Join a diesel engine to its alternator. The rotor's front end hangs on the flywheel, so this part has to keep the stator in line with it, across an air gap of 1.2 mm.

Measure from the engine housing's rear face and the shaft line:

- 0 mm: SAE 3 bore of 409.6 mm; twelve M10 threads on 428.6 mm, first at 15° from horizontal.
- 135 mm: alternator spigot of 389.9 mm, 4 mm long; eight 11 mm holes on 417 mm, first at 22.5°.
- 67 to 127 mm: a fan of 356 mm, which blows 0.22 m³/s out at both sides.
- 30 mm inside the housing: eight M10 bolts on 333.4 mm, fitted from the sides after joining.
- Air screens 227 mm to either side, with M5 screws at 7 and 128 mm, 147 mm below and 151 mm above the shaft.
- A drip hood on top, held by the upper M5 screws: it slopes from 166 mm above the shaft at the screens to 230 mm above it at 110 mm to either side.

Torque is 375 N m, and several times that in a short circuit. 300 a year.

Alignment, air and spanner access decide this shape: two flanges joined by webs above and below, open at the sides. Sand-cast iron suits it, since one core forms bore, webs and openings, and 300 a year do not pay for a metal mould.

Both seats are turned, the front spigot to 409.5 mm and the rear recess to 390 mm. Each has 0.1 mm of play, so together they can shift the stator by 0.1 mm in its gap of 1.2 mm.

The 380 mm bore clears the fan by 12 mm. Each opening is 104 mm long and about 290 mm across, so the air leaves at 0.22 / (2 x 0.104 x 0.29) = 3.6 m/s. The disc bolts go in the same way.

The 10 mm webs span 271 mm each, so rated torque shears them with 375,000 / 195 / (2 x 271 x 10) = 0.4 MPa.

The flanges are 14 mm thick, tapped M10 at the rear. Their flat sides hold the screens' M5 threads.

The part in build123d (millimetres):

```python
"""Adaptor. The engine housing's rear face lies at x = 100 and the shaft line at y = 0, z = 650; x runs towards the alternator, z up."""

from math import acos, cos, radians, sin, tan
from build123d import *

def polar(radius, angle, centre=(0, 0)):
    return (centre[0] + radius * cos(radians(angle)), centre[1] + radius * sin(radians(angle)))


AXIS_Z = 650  # crankshaft and rotor, which turn clockwise as seen from the engine towards the alternator
AXIS = (0, AXIS_Z)
SIDES = (-1, 1)
SAE_X, SAE_BORE, SAE_CIRCLE, SAE_RIM = 100, 409.6, 428.6, 452  # SAE 3 housing
STOCK, DRAFT, CAST_FILLET = 3, 1.5, 3  # on the sand castings
ADAPTOR_X, FLANGE_T, SCREEN_Y, SCREEN_Z, HOOD_Z = 235, 14, 227, (490, 816), 880
ADAPTOR_BORE, ADAPTOR_WALL, SAE_SPIGOT, SPIGOT_RELIEF = 380, 10, 6, 8
SCREEN_SCREWS = [(x, z) for x in (SAE_X + FLANGE_T / 2, ADAPTOR_X - FLANGE_T / 2) for z in (503, 801)]
SCREW_DEPTH = 13  # of the M5 threads in the castings
BARREL_START = ADAPTOR_X - 4
FRONT_SPIGOT = 390
RING_CIRCLE = 417
ADD = Mode.ADD
CUT = Mode.SUBTRACT
X, Y, Z = Vector(1, 0, 0), Vector(0, 1, 0), Vector(0, 0, 1)


def across(axis, at):
    return {"X": Plane.YZ.offset(at), "Y": Plane.XZ.offset(-at), "Z": Plane.XY.offset(at)}[axis]


def on(axis, at, centres):
    return [across(axis, at).from_local_coords(c) for c in centres]


def way_of(axis):
    return {"X": X, "Y": Y, "Z": Z}[axis]


def bolt_circle(d, count, start=0, centre=AXIS):
    return [polar(d / 2, start + 360 * k / count, centre) for k in range(count)]


def rounded_edges(points, radii, closed):
    """Straights and tangent arcs through the corners."""
    points, count, corners = [Vector(p) for p in points], len(points), []
    for k, (p, r) in enumerate(zip(points, radii)):
        if not r or not closed and k in (0, count - 1):
            corners.append((p, None, p))
            continue
        a, b = (points[k - 1] - p).normalized(), (points[(k + 1) % count] - p).normalized()
        half = acos(a.dot(b)) / 2
        corners.append((p + a * (r / tan(half)), p + (a + b).normalized() * (r / sin(half) - r), p + b * (r / tan(half))))
    edges = []
    for k, (start, middle, end) in enumerate(corners):
        if middle is not None:
            edges.append(Edge.make_three_point_arc(start, middle, end))
        if closed or k < count - 1:
            straight = corners[(k + 1) % count][0] - end
            assert straight.dot(points[(k + 1) % count] - points[k]) > -1e-4, f"no room for the bend after {points[k]}"
            if straight.length > 1e-6:
                edges.append(Edge.make_line(end, end + straight))
    return edges


def outline(*corners):
    """A face through corners (u, v) or (u, v, radius)."""
    face = Face(Wire(rounded_edges([c[:2] for c in corners], [c[2] if len(c) > 2 else 0 for c in corners], True)))
    return face if face.normal_at().Z > 0 else -face


def mirrored(*corners):
    """The corners of one half, and those of the other across u = 0."""
    return [*corners, *((-c[0], *c[1:]) for c in reversed(corners) if c[0])]


def rect(u0, u1, v0, v1, r=0):
    return outline((u0, v0, r), (u1, v0, r), (u1, v1, r), (u0, v1, r))


def centred(at, width, height, r=0):
    return rect(at[0] - width / 2, at[0] + width / 2, at[1] - height / 2, at[1] + height / 2, r)


def disc(d, at=(0, 0)):
    return Face(Wire.make_circle(d / 2, Plane.XY.shift_origin(at)))


def prism(axis, start, end, sections, mode=ADD, draft=0):
    """Extrudes sections along an axis; with draft they narrow towards the end."""
    sections = sections if isinstance(sections, list) else sections.faces()
    sketch = [across(axis, start) * s for s in sections]
    way = way_of(axis) * (1 if end > start else -1)
    extrude([s if s.normal_at().dot(way) > 0 else -s for s in sketch], abs(end - start), way, taper=draft, mode=mode)


def boss(axis, start, end, d, *centres, mode=ADD):
    prism(axis, start, end, [disc(d, c) for c in centres or [(0, 0)]], mode)


def holes(axis, start, end, d, *centres):
    boss(axis, start, end, d, *centres, mode=CUT)


def turned(axis, centre, profile, mode=ADD):
    """Revolves a profile of (along, radius) or (along, radius, corner radius) about a line along the axis."""
    origin, way = across(axis, 0).from_local_coords(centre), way_of(axis)
    plane = Plane(origin=origin, x_dir=way, z_dir={"X": Y, "Y": X, "Z": X}[axis])
    revolve(plane * outline(*profile), Axis(origin, way), mode=mode)


def band(x0, x1, r0, r1):
    """The profile of a plain ring."""
    return [(x0, r0), (x1, r0), (x1, r1), (x0, r1)]


def rod(a, b, d):
    a, b = Vector(a), Vector(b)
    return Solid.make_cylinder(d / 2, (b - a).length, Plane(origin=a, z_dir=b - a))


def blind_threads(d, depth, mouths):
    """Tapped holes from (point, way in), drilled three pitches deeper."""
    for size, deep in ((d, depth), (d - PITCH[d], depth + 3 * PITCH[d])):
        add([rod(at - way, at + way * deep, size) for at, way in mouths], mode=CUT)


CLEAR = {4: 4.5, 5: 5.5, 6: 6.6, 8: 9, 10: 11, 12: 13.5}
PITCH = {3: 0.5, 4: 0.7, 5: 0.8, 6: 1, 8: 1.25, 10: 1.5, 12: 1.75}


def about_axis(angle):
    """Turns a part drawn round the origin's x about the shaft line."""
    return Pos(0, *AXIS) * Rot(angle, 0, 0)


def radial_window(x, angle, size, corner, radius, reach):
    """An opening of that size at the radius, whose sides point at the shaft line."""
    return Solid.make_loft([(about_axis(angle - 90) * Pos(x, 0, r) * centred((0, 0), size[0], size[1] * r / radius, corner)).outer_wire() for r in reach], ruled=True)


def machined(blank, cuts):
    add(blank)
    for cut in cuts.values():
        turned("X", AXIS, cut, CUT)


def ring_bolts():
    return bolt_circle(RING_CIRCLE, 8, 22.5)


def sae_bolts():
    return bolt_circle(SAE_CIRCLE, 12, 15)


def hood_line(y, z):
    return [(y, SCREEN_Z[1] + z), (110, HOOD_Z + z)]


def adaptor_casting():
    x0, x1, bore, web = SAE_X + FLANGE_T + STOCK, ADAPTOR_X - FLANGE_T, ADAPTOR_BORE / 2, ADAPTOR_BORE / 2 + ADAPTOR_WALL
    flange = disc(SAE_RIM, AXIS) + outline(*mirrored((SCREEN_Y, SCREEN_Z[0], 4), *[(*p, 6) for p in hood_line(SCREEN_Y, 0)]))
    face, nose, spigot = SAE_X - STOCK, SAE_X - SAE_SPIGOT - STOCK, SAE_BORE / 2 + STOCK
    with BuildPart() as part:
        turned("X", AXIS, [(x0 - 1, bore), (x0 - 1, web + 4), (x0, web + 4), (x0, web, CAST_FILLET), (x1, web, CAST_FILLET), (x1, web + 4), (x1 + 1, web + 4), (x1 + 1, bore)])
        add([radial_window((x0 + x1) / 2, a, (x1 - x0, 240), 12, 100, (100, 210)) for a in (0, 180)], mode=CUT)  # air outlets
        prism("X", x0, face, flange, draft=DRAFT)
        prism("X", x1, ADAPTOR_X + STOCK, flange, draft=DRAFT)
        turned("X", AXIS, [(nose, 0), (nose, spigot, 1), (face, spigot + 1, CAST_FILLET), (face, spigot + 5), (face + 1, spigot + 5), (face + 1, 0)])
        turned("X", AXIS, [(nose, 0), (nose, bore + SPIGOT_RELIEF), (SAE_X + 3, bore + SPIGOT_RELIEF - 0.5, 8), (x0 - 2, bore - 1), (x0 - 2, 0)], CUT)
        holes("X", nose, ADAPTOR_X + STOCK, ADAPTOR_BORE, AXIS)
    return part.part


def adaptor_cuts(leave=0):
    nose, spigot, seat, recess, rim = SAE_X - SAE_SPIGOT, SAE_BORE / 2 - 0.05, SAE_X + FLANGE_T, FRONT_SPIGOT / 2, 300
    return {"SAE 3 spigot and face": [(nose - 10, 0), (nose, 0), (nose, spigot - 1), (nose + 1, spigot), (SAE_X, spigot), (SAE_X, rim), (nose - 10, rim)],
            "bolt seats": band(seat, seat + 10, ADAPTOR_BORE / 2 + ADAPTOR_WALL + CAST_FILLET - 0.5, rim),
            "barrel recess and face": [(BARREL_START - 0.5, 0), (BARREL_START - 0.5, recess - leave), (ADAPTOR_X - 1, recess - leave), (ADAPTOR_X, recess + 1), (ADAPTOR_X, rim), (ADAPTOR_X + 10, rim), (ADAPTOR_X + 10, 0)]}


def screen_threads():
    return [(p, Y * -s) for s in SIDES for p in on("Y", s * SCREEN_Y, SCREEN_SCREWS)]


casting = adaptor_casting()
with BuildPart() as part:
    machined(casting, adaptor_cuts())
    holes("X", SAE_X, SAE_X + FLANGE_T, CLEAR[10], *sae_bolts())
    holes("X", ADAPTOR_X - FLANGE_T, ADAPTOR_X, 10, *ring_bolts())
    blind_threads(5, SCREW_DEPTH, screen_threads())

result = part.part
```
